Inside a caged drone, the aircraft hangs from the ball's seam by four supports. This one serves the front right and, turned by half a turn, the rear left. Datum: ball axis and seam plane; bearings run from the front toward the right.

- **Inner end:** a sleeve 4.5 mm wide on the 45° line. Its underside is 6.9 mm below the seam and its outer end at radius 43.6. A 1.4 × 5 screw enters it from below at radius 41.6; the head is 2.7 mm wide.
- **Keep clear of** a round motor pod, 9.4 mm across, at radius 34.65, and of the cage's screw lugs under the seats, which reach in to radius 60.6.
- **Outer end:** two 1.4 mm screws at radius 62.8, bearings 36° and 66°. Each passes through a seat 4.6 mm wide, from the seam to 1.0 mm below it.
- **Load:** 6.5 N up or down when the drone falls 1 m; sideways knocks as well.
- **Service:** replaceable with one screwdriver.
- **Quantity:** 60,000 a year.

One inner screw and two outer ones, at different heights, suggest a fork. Its tines are 3.5 mm wide and 1.8 thick. They run level under the sleeve's height, then climb steeply near the rim to eyes 1.0 mm thick that fill the seats.

The inner end is a sole 2.5 mm thick and as wide as the sleeve. A heel, 1.0 mm high, bears on the sleeve's end and squares the bracket, which a single screw can't do. The screw head is sunk 0.5 mm, leaving 3.0 mm of screw in the sleeve.

The weak spots are the tongues at the eyes: with both ends held, each takes 6.5 N × 16.6 mm / 4 = 27 N mm, and over 0.56 mm³ that is 48 MPa. Polypropylene yields at about 30 but bends before it snaps, so a drop test must decide.

It is injection moulded with the sprue on the sole. All faces draw up or down, so there is no slide.

The part in CadQuery (millimetres):

```python
"""Right bracket."""

from math import atan2, cos, degrees, radians, sin
import cadquery as cq

DRAFT = 0.6
BALL_R = 62.5
SCREW_CIRCLE = 62.8
SCREW_BEARINGS = (36, 66)  # in each quarter
LUG_D = 4.4
PLAY = 0.1
CLEAR_D = 1.6
HEAD_ROOM = 2.9
MOTOR_PITCH = 49
ARM_R = MOTOR_PITCH / 2 * 2 ** 0.5
ARMS = (-45, 45, 135, 225)  # angles from +x: front right, rear right, rear left, front left
POD_D = 9.4
SLEEVE_FOOT = -6.9
SLEEVE_W = 4.5
SLEEVE_END = 43.6
SLEEVE_SCREW = 41.6  # holds the bracket from below
FORK_W, FORK_T, EYE_T = 3.5, 1.8, 1.0
FORK_ROOT = 45.8  # radius at which the tines meet, on the arm's line
FORK_BENDS = (54.5, 51)  # radii at which the two tines turn toward their screws
RISER_FOOT, RISER_TOP, RISER_T = 57.4, 60.6, 1.8
SOLE_T, SOLE_END, SOLE_SINK = 2.5, 46.8, 0.5  # the fork's sole lies under the sleeve and is as wide; its screw's head is sunk
HEEL_H, HEEL_L = 1.0, 2.4  # a heel against the sleeve's end squares it


def node(place):
    """The point at that radius, height and bearing."""
    r, z, bearing = place
    return cq.Vector(r * sin(radians(bearing)), -r * cos(radians(bearing)), z)


def facing(part, bearing):
    """Turns the part's +x to that bearing."""
    return part.rotate((0, 0, 0), (0, 0, 1), bearing - 90)


def drafted(u0, u1, width, z0, z1, taper=DRAFT):
    """A block from u0 to u1 along x, drafted from z0 toward z1."""
    return (
        cq.Workplane("XY", origin=((u0 + u1) / 2, 0, z0))
        .rect(u1 - u0, width)
        .extrude(z1 - z0, taper=taper)
    )


FORK_FOOT, SOLE_FOOT = SLEEVE_FOOT - FORK_T, SLEEVE_FOOT - SOLE_T
TINE_UNDERSIDE = [(RISER_FOOT, FORK_FOOT), (RISER_TOP, -EYE_T), (SCREW_CIRCLE, -EYE_T)]  # radius, height


def upright_bar(outline, width):
    """A bar of that width, drawn from the side (along x, and height) and drafted up from the fork's underside."""
    bar = cq.Workplane("XZ").polyline(outline).close().extrude(width, both=True)
    return bar.intersect(drafted(0, 2 * BALL_R, width, FORK_FOOT, 0))


def make_right_bracket():
    """Drawn where it lies at the front right: a fork from two seam screws to the sleeve of a pod."""
    diagonal = ARMS[0] + 90  # the arm's bearing
    root = node((FORK_ROOT, 0, diagonal))
    riser = upright_bar([(RISER_FOOT - 1.6, FORK_FOOT), *TINE_UNDERSIDE, (SCREW_CIRCLE, 0), (RISER_TOP - RISER_T + 0.35, 0),
                         (RISER_FOOT - RISER_T + 0.6, SLEEVE_FOOT), (RISER_FOOT - 1.6, SLEEVE_FOOT)], FORK_W)
    back = SLEEVE_END + PLAY / 2

    bracket = facing(
        cq.Workplane("XY", origin=(ARM_R, 0, FORK_FOOT))
        .box(FORK_ROOT - ARM_R, SLEEVE_W, FORK_T, centered=(False, True, False)),
        diagonal,
    )
    for bearing, bend in zip(SCREW_BEARINGS, FORK_BENDS):
        end = node((bend, 0, bearing))
        middle, span = (root + end) / 2, end - root
        tine = (
            cq.Workplane("XY", origin=(middle.x, middle.y, FORK_FOOT))
            .slot2D(span.Length + FORK_W, FORK_W, degrees(atan2(span.y, span.x)))
            .extrude(FORK_T)
        )
        tip = (
            cq.Workplane("XY", origin=(bend, 0, FORK_FOOT))
            .box(RISER_FOOT - bend, FORK_W, FORK_T, centered=(False, True, False))
        )
        bracket = bracket.union(tine).union(facing(tip, bearing))
    bracket = (
        bracket.edges("|Z")
        .filter(lambda e: 0.53 < (cq.Vector(e.Center().x, e.Center().y, 0) - root).Length / FORK_W < 1)
        .fillet(1.5)
    )

    for bearing in SCREW_BEARINGS:
        bracket = bracket.union(facing(riser, bearing))

    sole = (
        cq.Workplane("XZ")
        .polyline([(ARM_R, SOLE_FOOT), (FORK_ROOT, SOLE_FOOT), (SOLE_END, FORK_FOOT), (ARM_R, FORK_FOOT)])
        .close()
        .extrude(SLEEVE_W / 2, both=True)
    )
    heel = (
        cq.Workplane("XZ")
        .polyline([(back, SLEEVE_FOOT), (back + HEEL_L, SLEEVE_FOOT), (back + 0.9, SLEEVE_FOOT + HEEL_H),
                   (back + 0.3, SLEEVE_FOOT + HEEL_H), (back, SLEEVE_FOOT + HEEL_H - 0.3)])
        .close()
        .extrude(SLEEVE_W / 2, both=True)
    )
    bracket = bracket.union(facing(sole, diagonal)).union(facing(heel, diagonal))

    pod = (
        cq.Workplane("XY", origin=node((ARM_R, SOLE_FOOT, diagonal)))
        .circle(POD_D / 2 + PLAY)
        .extrude(SOLE_T)
    )
    from_below = cq.Plane(origin=node((SLEEVE_SCREW, SOLE_FOOT, diagonal)), xDir=(1, 0, 0), normal=(0, 0, -1))
    bracket = (
        bracket.cut(pod)
        .copyWorkplane(cq.Workplane(from_below))
        .cboreHole(CLEAR_D, HEAD_ROOM, SOLE_SINK, SOLE_T)
    )

    seams = cq.Workplane("XY", origin=(0, 0, -EYE_T)).pushPoints([node((SCREW_CIRCLE, 0, b)) for b in SCREW_BEARINGS])
    lugs = seams.circle(LUG_D / 2).extrude(EYE_T)
    holes = (
        cq.Workplane("XY", origin=(0, 0, -EYE_T))
        .pushPoints([node((SCREW_CIRCLE, 0, b)) for b in SCREW_BEARINGS])
        .circle(CLEAR_D / 2)
        .extrude(EYE_T)
    )
    return bracket.union(lugs).cut(holes)


result = make_right_bracket()
```
